Water must stay out of the receiver box of a radio-controlled buggy, although 14 leads have to come out through its lid. This part does the sealing.

- Box rim: 29.3 × 43.3 mm outside, with 3.65 mm corner radii and walls about 1.6 mm thick.
- Lid: 30 × 44 mm, stiff and flat underneath. When it's screwed down it stops 1.2 mm above the rim.
- Lead opening in the lid: a round-ended slot, 19 × 5 mm, through its 2 mm thickness. It runs across the box, centred 12 mm from the middle.
- Leads: 14 of them, each 1 mm across, side by side in one row.
- Splashes and wet sand, not diving. It should still seal after the lid has been opened several times, in frost and in summer heat.
- One per car, 20,000 a year.

One piece of silicone seals both the rim and the leads. It stays soft in frost and heat, and recovers well after being squeezed.

The sheet is 1.5 mm thick. The lid stops at 1.2 mm, so it's squeezed by a fifth. It covers the whole opening instead of following the rim as a frame; that keeps it in shape when it's handled, and joins it to the block round the leads without a seam.

That block fills the lid's 19 × 5 mm slot to its full 2 mm. A slit 14 mm long and 0.75 mm wide runs through it. The 1 mm leads have to push it open, and the slot's edges keep the rubber from moving away, so it presses on them. Tiny gaps remain between round leads in a row, which is acceptable for splashes but not under water.

Compression moulding forms sheet, block and slit together.

CAD program (OpenSCAD, mm):

```openscad
// Lid gasket. A sheet that the lid squeezes on the box; its grommet fills the lid's slot, and its slit closes round the leads.

$fn = 96;

BOX = [30, 44, 20];
LID_T = 2;
LID_GAP = 1.2;
LEAD_D = 1;
LEADS = 14;
LEAD_Y = -12;
LEAD_SLOT = [19, 5];
LEAD_SLIT = 0.75;

GASKET_T = 1.25 * LID_GAP;
CORNER_R = 4;
eps = 0.01;

// Slot along x, centred, with its overall length and its width
module slot(length, width) {
    hull()
        for (side = [-1, 1])
            translate([side * (length - width) / 2, 0])
                circle(d = width);
}

module gasket() {
    translate([0, 0, -GASKET_T])
        linear_extrude(GASKET_T)
            offset(r = CORNER_R)
                square([BOX[0] - 2 * CORNER_R, BOX[1] - 2 * CORNER_R], center = true);
}

// Rooted in the sheet, so that the two fuse
module grommet() {
    translate([0, LEAD_Y, -GASKET_T / 2])
        linear_extrude(GASKET_T / 2 + LID_T)
            slot(LEAD_SLOT[0], LEAD_SLOT[1]);
}

module slit() {
    translate([0, LEAD_Y, 0])
        linear_extrude(2 * (LID_T + eps), center = true)
            slot(LEADS * LEAD_D, LEAD_SLIT);
}

difference() {
    union() {
        gasket();
        grommet();
    }
    slit();
}
```
